- Holds at least 65 cm³ of dry sand on a drawing robot and lets nearly all of it run out by gravity. The sand heaps at 33 to 38°.
- Datum: top of the shelf it stands on; x left, y rearward, z up, in mm.
- A mast, 18 × 6, passes up through it, centred at y 9.
- Outlet: a 9 mm tube leads down and rearward at 45° from (0, 26, -2), starting 4.4 along that line. The shelf is open there, 21 wide from y 18.
- Two 2.9 mm screws come up at (±20, 15).
- A camera, 43 wide, overhangs from the mast to y -19; its underside is 43 up at the mast and 39 at its front.
- A clear bowl curves round the front: on the centre line its inner face is at y -39 at 10 up, and at y -50 at 30 up. Its two brackets pass the sides between y -5 and 14, up to 6.5 high from x ±35 to ±45, and rise further out.
- Behind stands the riser, 72 wide: its front is at y 40 at the shelf's top, and at y 42 at its upper edge, 7 up.
- A hand may press on the rim with 50 N.
- One is made.

Sand leaves completely only if every surface under it is steeper than its heap. The floor is a cone of 42° that falls to a 6 mm throat at the rear. The mast stands in the way, so it gets a sleeve, and a ridge with 55° sides in front sheds the sand round it. The sleeve ends above the sand, lower at the front to clear the camera.

Two places are less steep. Along the foot of the ridge and the sleeve the furrows fall at only 30 to 39°, so well under 1 cm³ may stay there. At the front the mouth leaves a ledge up to 9 mm wide, just above the full sand. It slopes only 8°, and forward, so sand spilled on it stays until it is brushed in.

Such a floor inside a round pot, with a slanted socket below, suits powder printing. PA12 with 2.2 mm walls serves, and the space under the floor is hollow in front of y -7, with two holes to let the powder out. Behind that it is solid: some 40 cm³, or 40 g, up to about 30 mm thick. Such a lump must cool slowly in the powder, or it may warp.

The pot is 85 mm across. A straight side would hit the bowl, its brackets and the riser near the bottom, so the belly is rounded by 25 mm. The rim slopes 8° down to the front, round a 62 mm mouth.

The tube enters a 9.3 mm socket. Rows of small studs cover the wall and the front of the belly, except where the bowl comes close.

CAD program (build123d, mm):

```python
"""Hopper."""

from math import cos, degrees, radians, sin, tan
from build123d import *

CUT = Mode.SUBTRACT
SIDES = (1, -1)  # left (+x), right
ORIGIN = [(0, 0)]
PILOT_29 = 2.3
HEAD_AT = (0, -150, 70)
MAST_W = 18
MAST_T = 6
MAST_Y = 9
HOPPER_R, HOPPER_BELLY_R, HOPPER_H, HOPPER_WALL, HOPPER_MOUTH_D, RIM_SLOPE = 42.5, 25, 47, 2.2, 62, 8
STUDS_A_ROW, STUD_PITCH, STUD_W, STUD_H = 26, 6, 2.2, 1.3
FLOOR_SLOPE, RIDGE_SLOPE, RIDGE_FOOT, FREEBOARD = 42, 55, 17, 6  # steeper than a heap of sand (33 to 38 degrees), so that nearly all of it runs out
THROAT, THROAT_D, THROAT_BOSS_D, SUMP_D, SUMP_W, SUMP_H = (0, 26, -2), 6, 15, 70, 32, 12
SLEEVE_H, SLEEVE_FRONT_H, SLEEVE_PLAY, SLEEVE_WALL = 52, 42, 0.3, 1.8  # it ends above the sand, and a bead of silicone closes its top round the mast
HOLLOW_Y, POWDER_HOLES = -7, [(s * 6, -12) for s in SIDES]  # the hollow under the floor
HOPPER_SCREWS = [(s * 20, 15) for s in SIDES]
TUBE_SLOPE = 45
TUBE_BORE = 6.5
SOCKET = (4, 9)
SOCKET_D = 12.6
SOCKET_BORE = 9.3
HEAD = Location(HEAD_AT)
TUBE_AXIS = HEAD * Location(THROAT, (90 - TUBE_SLOPE, 0, 0))  # its z points up the tube


def block(x0, x1, y0, y1, z0, z1, mode=Mode.ADD):
    with Locations(((x0 + x1) / 2, (y0 + y1) / 2, (z0 + z1) / 2)):
        Box(abs(x1 - x0), abs(y1 - y0), abs(z1 - z0), mode=mode)


def rods(points, d, start, end, mode=Mode.ADD, along="z"):
    """Cylinders along an axis; the points give the other two coordinates, in the order x, y, z."""
    k, turn = {"x": (0, (0, 90, 0)), "y": (1, (90, 0, 0)), "z": (2, (0, 0, 0))}[along]
    with Locations(*[(*p[:k], (start + end) / 2, *p[k:]) for p in points]):
        Cylinder(d / 2, abs(end - start), rotation=turn, mode=mode)


def plan(half, front, rear, radius, z):
    with BuildSketch(Plane.XY.offset(z)) as outline:
        with Locations((0, (front + rear) / 2)):
            RectangleRounded(2 * half, rear - front, radius)
    return outline.sketch


def profile(points, plane=Plane.XZ):
    with BuildSketch(plane) as outline:
        Polygon(*points, align=None)
    return outline.sketch


def turned(points):
    with BuildPart() as piece:
        revolve(profile(points), Axis.Z)
    return piece.part


def under_rim(depth):
    return Plane(Location((0, 0, HOPPER_H - depth), (RIM_SLOPE, 0, 0)))


def pot(inset):
    """The hopper's round body under its sloping rim, smaller all round by inset."""
    with BuildPart() as body:
        rods(ORIGIN, 2 * (HOPPER_R - inset), inset, 2 * HOPPER_H)
        fillet(body.edges().group_by(Axis.Z)[0], HOPPER_BELLY_R - inset)
        split(bisect_by=under_rim(inset), keep=Keep.BOTTOM)
    return body.part


def sleeve(grow=0):
    """The mast's sleeve, lower under the camera, and the ridge in front of it that sheds the sand to both sides."""
    wall = SLEEVE_PLAY + SLEEVE_WALL + grow
    half, front, eaves = MAST_W / 2 + wall, MAST_Y - MAST_T / 2, MAST_W / 2 + wall - 0.3
    with BuildPart() as body:
        extrude(plan(half, front - wall, front + MAST_T + wall, wall, 0), SLEEVE_H)
        block(-half, half, front - wall, front + 0.5, SLEEVE_FRONT_H, SLEEVE_H, CUT)
        gable = [(eaves, RIDGE_FOOT), (0, RIDGE_FOOT + eaves * tan(radians(RIDGE_SLOPE))), (-eaves, RIDGE_FOOT), (-eaves, RIDGE_FOOT - 4), (eaves, RIDGE_FOOT - 4)]
        extrude(profile(gable, Plane.XZ.offset(-front)), HOPPER_R / 2 + front, dir=(0, -1, 0))
    return body.part


def above_floor(drop=0):
    reach, throat = 2 * HOPPER_R, THROAT_D / 2
    cone = turned([(0, 0), (throat, 0), (reach, (reach - throat) * tan(radians(FLOOR_SLOPE))), (reach, 2 * HOPPER_H), (0, 2 * HOPPER_H)])
    return cone.moved(Location(THROAT) * Pos(Z=-drop))


def sand_room(gap=0):
    with BuildPart() as room:
        add(pot(HOPPER_WALL + gap))
        rods(ORIGIN, SUMP_D - 2 * gap, THROAT[2] - 1, HOPPER_BELLY_R)
        add(above_floor(), mode=Mode.INTERSECT)
    return room.part


def hopper_mouth():
    with BuildPart() as room:
        rods(ORIGIN, HOPPER_MOUTH_D, 0, 2 * HOPPER_H)
        split(bisect_by=under_rim(FREEBOARD - 0.2))
    return room.part


def under_floor():
    with BuildPart() as hollow:
        add(pot(HOPPER_WALL))
        add(above_floor(3), mode=CUT)
        split(bisect_by=Plane.XZ.offset(-HOLLOW_Y))
        split(bisect_by=under_rim(FREEBOARD + HOPPER_WALL), keep=Keep.BOTTOM)
        rods(POWDER_HOLES, 5, 0, 2 * HOPPER_WALL)
    return hollow.part


def studs():
    """The places of the studs: staggered rows over the belly and up the wall."""
    for row in range(-3, 5):
        run = (row + 0.5) * STUD_PITCH
        bend = max(-run, 0) / HOPPER_BELLY_R
        r, z = HOPPER_R - HOPPER_BELLY_R * (1 - cos(bend)), HOPPER_BELLY_R * (1 - sin(bend)) + max(run, 0)
        for k in range(STUDS_A_ROW):
            place = Rot(0, 0, (k + 0.25 + row % 2 / 2) * 360 / STUDS_A_ROW) * Pos(r, 0, z) * Rot(0, 90 + degrees(bend), 0)
            x, y, _ = place.position
            by_the_bowl = row == -3 and abs(x) < 25
            if z < HOPPER_H + y * tan(radians(RIM_SLOPE)) - STUD_W / 2 - 0.3 and (row >= 0 or y < 0) and not by_the_bowl:
                yield place


(start, end), bore, axis = SOCKET, SOCKET_BORE / 2, HEAD.inverse() * TUBE_AXIS
with BuildPart() as stud:
    loft([profile([(d, d), (-d, d), (-d, -d), (d, -d)], Plane.XY.offset(z)) for d, z in ((STUD_W / 2, -0.4), (0.45, STUD_H))], ruled=True)
with BuildPart() as foot:
    rods(ORIGIN, SUMP_D + 2 * HOPPER_WALL, 0, SUMP_H)
    block(-SUMP_W / 2, SUMP_W / 2, MAST_Y, HOPPER_R, 0, SUMP_H, Mode.INTERSECT)
    rods(HOPPER_SCREWS, 9, 0, SUMP_H)
    rods([THROAT[:2]], THROAT_BOSS_D, THROAT[2] - 3, 0)
    with Locations(axis):
        rods(ORIGIN, SOCKET_D, -end, 0)
with BuildPart() as hopper:
    add(pot(0))
    add(foot.part)
    add(sand_room(), mode=CUT)
    add(hopper_mouth(), mode=CUT)
    add(sleeve())
    add(under_floor(), mode=CUT)
    passage = [(0, 4), (TUBE_BORE / 2, 4), (TUBE_BORE / 2, -start), (bore, -start), (bore, 0.6 - end), (bore + 0.6, -end), (0, -end)]
    add(turned(passage).moved(axis), mode=CUT)
    block(-MAST_W / 2 - SLEEVE_PLAY, MAST_W / 2 + SLEEVE_PLAY, MAST_Y - MAST_T / 2 - SLEEVE_PLAY, MAST_Y + MAST_T / 2 + SLEEVE_PLAY, 0, SLEEVE_H, CUT)
    rods(HOPPER_SCREWS, PILOT_29, 0, 10, CUT)
    with Locations(*studs()):
        add(stud.part)

result = hopper.part
```
